This block joins the springs, magnet and side bar of a vibrating screw rail's counter-mass, 1,200 a year, indoors. With heights from the deck, distances back from the front spring's line at height 14 and sideways from the rail's middle plane, two leaf springs 20 mm wide lean back 15 degrees from 0 and 50 mm, clamped between heights 28.5 and 38; a rubber buffer with a 10 mm M4 stud meets the block at height 14, 11 mm back and 17 mm left, the side bar lies 11 mm right, the magnet's yoke rests at height 46 from 41.8 to 48.8 mm back, and the coil before it hangs down to 41.2. The springs push with up to 180 N/mm x 0.3 mm = 54 N at 120 Hz, and since the counter-mass must have its centre well above this block, weight here has to be balanced by more weight higher up.

Two parallel faces leaning 15 degrees give the leaf springs flat seats, so the block is a slanted one: sawn on the slant from aluminium 6061 bar, then milled. Its 46,000 mm³ weigh about 124 g. In steel it would be 0.36 kg, all of it low down where it has to be balanced.

It reaches from 24 mm left, which covers the buffer, to 11 mm right, where the side bar lies against it 1 mm clear of the springs. The top is at 40 mm, 1.2 mm under the coil. Only a pad 6.6 mm deep rises to 46 mm for the yoke, and it stops 0.2 mm behind the coil.

Each spring is held by two M3 screws, 10 mm apart, in threads 7.5 mm deep. The buffer's thread is 11.5 mm deep for its 10 mm stud. Three M4 threads take the side bar; they don't lie in one line, so the bar can't rock.

The part in FreeCAD (millimetres):

```python
"""Vibrator base. Heights are from the deck, x runs right and y back; y = 0 lies 33 mm behind the front spring's line at height 14."""

import math
import FreeCAD as App
import Part
from FreeCAD import Vector

PITCH, TAP_RUN_OUT = {1.6: 0.35, 2: 0.4, 2.5: 0.45, 3: 0.5, 4: 0.7, 5: 0.8}, 2  # ISO metric coarse; pitches of core hole under a blind thread
RAIL_LOW = 73
LEAF_LEAN = 15
LEAF_Y = (-33, 17)
SOLE_T = 4
BUFFER_H = 10
BUFFER_STUD = 10
MASS_LOW = SOLE_T + BUFFER_H
SPINE_X = (11, 23)
SPINE_SCREWS = [(-12, 21), (-12, 33), (7, 26)]
FRONT_BUFFERS = [(k * sum(SPINE_X) / 2, -22) for k in (-1, 1)]
MASS_X = (-24, SPINE_X[0])
MASS_TOP = 40
LEAF_L = (RAIL_LOW - 1 - MASS_LOW) / math.cos(math.radians(LEAF_LEAN))
LEAF_HOLES = (20, LEAF_L - 5)
LEAF_PITCH = 10
CORE_Y = -6.2
CORE_Z = 51
CORE_LEG = 10
CORE_WINDOW = 15
CORE_YOKE = 7
MAGNET_SCREW_X = (-6, 6)
CORE_SCREW_Y = CORE_Y + CORE_WINDOW + CORE_YOKE / 2
X = Vector(1, 0, 0)
Y = Vector(0, 1, 0)
Z = Vector(0, 0, 1)


def block(xs, ys, zs):
    return Part.makeBox(xs[1] - xs[0], ys[1] - ys[0], zs[1] - zs[0], Vector(xs[0], ys[0], zs[0]))


def drill(part, points, way, d, depth):
    for p in points:
        part = part.cut(Part.makeCylinder(d / 2, depth, p, way))
    return part


def tapped(part, points, way, d, depth):
    """Blind threads, with the core hole under them."""
    part = drill(part, points, way, d, depth)
    return blind(part, points, way, d - PITCH[d], depth + TAP_RUN_OUT * PITCH[d])


def blind(part, points, way, d, depth):
    """Drilled holes with the drill's point."""
    part = drill(part, points, way, d, depth)
    for p in points:
        part = part.cut(Part.makeCone(d / 2, 0, rise(d / 2, 31), p + way * depth, way))
    return part


def about(middle, size):
    return middle - size / 2, middle + size / 2


def rise(run, angle):
    return run * math.tan(math.radians(angle))


def leaf_seat(k):
    """The foot of the front (0) or rear (1) leaf spring: z runs up the leaf, y away from its seat."""
    turn = App.Rotation(X, -LEAF_LEAN) * App.Rotation(Z, 180 * (1 - k))
    return App.Placement(Vector(0, LEAF_Y[k], MASS_LOW), turn)


def between_leaves(span, low, high):
    front, rear = ([Vector(span[0], y + rise(z - MASS_LOW, LEAF_LEAN), z) for z in (low, high)] for y in LEAF_Y)
    outline = Part.makePolygon([front[0], *rear, front[1], front[0]])
    return Part.Face(outline).extrude(X * (span[1] - span[0]))


def leaf_threads(part, height, depth):
    for seat in map(leaf_seat, (0, 1)):
        points = [seat.multVec(Vector(x, 0, height)) for x in about(0, LEAF_PITCH)]
        part = tapped(part, points, seat.Rotation.multVec(-Y), 3, depth)
    return part


base = between_leaves(MASS_X, MASS_LOW, MASS_TOP)
base = base.fuse(block(MASS_X, about(CORE_SCREW_Y, CORE_YOKE - 0.4), (MASS_TOP, CORE_Z - CORE_LEG / 2))).removeSplitter()
base = leaf_threads(base, LEAF_HOLES[0], 7.5)
base = tapped(base, [Vector(*FRONT_BUFFERS[0], MASS_LOW)], Z, 4, BUFFER_STUD + 1.5)
base = tapped(base, [Vector(MASS_X[1], y, z) for y, z in SPINE_SCREWS], -X, 4, 9.5)
base = tapped(base, [Vector(x, CORE_SCREW_Y, CORE_Z - CORE_LEG / 2) for x in MAGNET_SCREW_X], -Z, 3, 7)

result = base
Part.show(result)
```
